Two thermal cut-outs must stay pressed against the underside of a kettle's hot plate. Please design the piece that presses them. Heights are measured down from the plate, radii from its centre.

Three M4 studs stand at radius 25 mm (90°, 210°, 330°). Their nuts end 3.7 mm down, and 7 mm hexagon spacers screw on against whatever lies there.

The cut-outs sit at radius 19 mm, at 30° and 150°. Each has a 16 mm cap that ends 4.0 mm down, then a 14.6 mm round body with two flats, 12.6 mm apart, facing toward and away from the centre. Wires pull on them, so they must not turn.

A heater ring starts at radius 31.5 mm. Keep clear of an earth terminal within radius 7 mm, and of a fuse between 225° and 315°. The plate can reach about 210 °C if started dry. 100,000 a year.

The caps stand 0.3 mm beyond the nuts. A flat leaf clamped between nuts and spacers must therefore bend by 0.3 mm over each cap, and that bend is the pressing force. I estimate about 20 N on each, to be tested over the tolerances.

One leaf serves both cut-outs. It is a crescent over all three studs, and each cut-out lies between two of them. It stays inside the heater ring and leaves the centre and the fuse's side open.

The two large holes follow the bodies with 0.15 mm of gap. Their flats stop the cut-outs from turning, and the 16 mm caps can't pass. At least 3.3 mm of metal remains round these holes.

The material is 301 spring steel, 0.4 mm thick, which keeps its spring in this heat. With no bends, a compound die cuts holes and outline in one stroke, and tumbling takes off the burrs.

The part in OpenSCAD (millimetres):

```openscad
// Cut-out spring, drawn flat. The origin is on the plate's axis; z runs up toward the plate, from the leaf's underside 4.1 mm below it.

$fn = 96;

stud_r = 25;
stud_clear = 4.3;
cutout_r = 19;
cutout_d = 14.6;
cutout_flats = 12.6;
leaf_t = 0.4;
eps = 0.01;

function unit(v) = v / norm(v);

// The points of corner p between its neighbours a and b, rounded if p has a radius.
function corner_points(a, p, b) =
    len(p) == 2 ? [p] :
    let (
        tip = [p.x, p.y],
        radius = p.z,
        u = unit([a.x, a.y] - tip),
        v = unit([b.x, b.y] - tip),
        half = acos(u * v) / 2,
        centre = tip + unit(u + v) * radius / sin(half),
        first = tip + u * radius / tan(half) - centre,
        start = atan2(first.y, first.x),
        turn = sign(cross(v, u)) * (180 - 2 * half),
        steps = ceil($fn * abs(turn) / 360)
    )
    [for (i = [0:steps])
        let (angle = start + turn * i / steps)
        centre + radius * [cos(angle), sin(angle)]];

// A flat face through corners [u, v] or [u, v, radius].
module outline(points) {
    n = len(points);
    polygon([for (i = [0:n - 1])
        each corner_points(points[(i + n - 1) % n], points[i], points[(i + 1) % n])]);
}

// The section of a cut-out's body, round with two flats.
function cutout_corners(gap) =
    let (
        r = cutout_d / 2 + gap,
        x = cutout_flats / 2 + gap,
        y = sqrt(r^2 - x^2)
    )
    [[x, -y], [x, y], [0, r^2 / y, r - 0.05], [-x, y], [-x, -y], [0, -r^2 / y, r - 0.05]];

leaf_side = [
    for (p = [[20.5, -36, 2], [28.5, -42, 2], [31.5, -30, 6], [31.5, 30, 10]])
        [p[0] * cos(p[1]), p[0] * sin(p[1]), p[2]]
];
leaf_corners = [
    [0, 19, 3],
    each leaf_side,
    [0, 31.5, 10],
    for (i = [len(leaf_side) - 1:-1:0])
        [-leaf_side[i].x, leaf_side[i].y, leaf_side[i].z]
];

module studs() {
    for (a = [90, 210, 330])
        rotate(a)
            translate([stud_r, 0, -eps])
                cylinder(d = stud_clear, h = leaf_t + 2 * eps);
}

module cutouts() {
    for (a = [30, 150])
        rotate(a)
            translate([cutout_r, 0, -eps])
                linear_extrude(leaf_t + 2 * eps)
                    outline(cutout_corners(0.15));
}

module leaf() {
    difference() {
        linear_extrude(leaf_t)
            outline(leaf_corners);
        studs();
        cutouts();
    }
}

leaf();
```
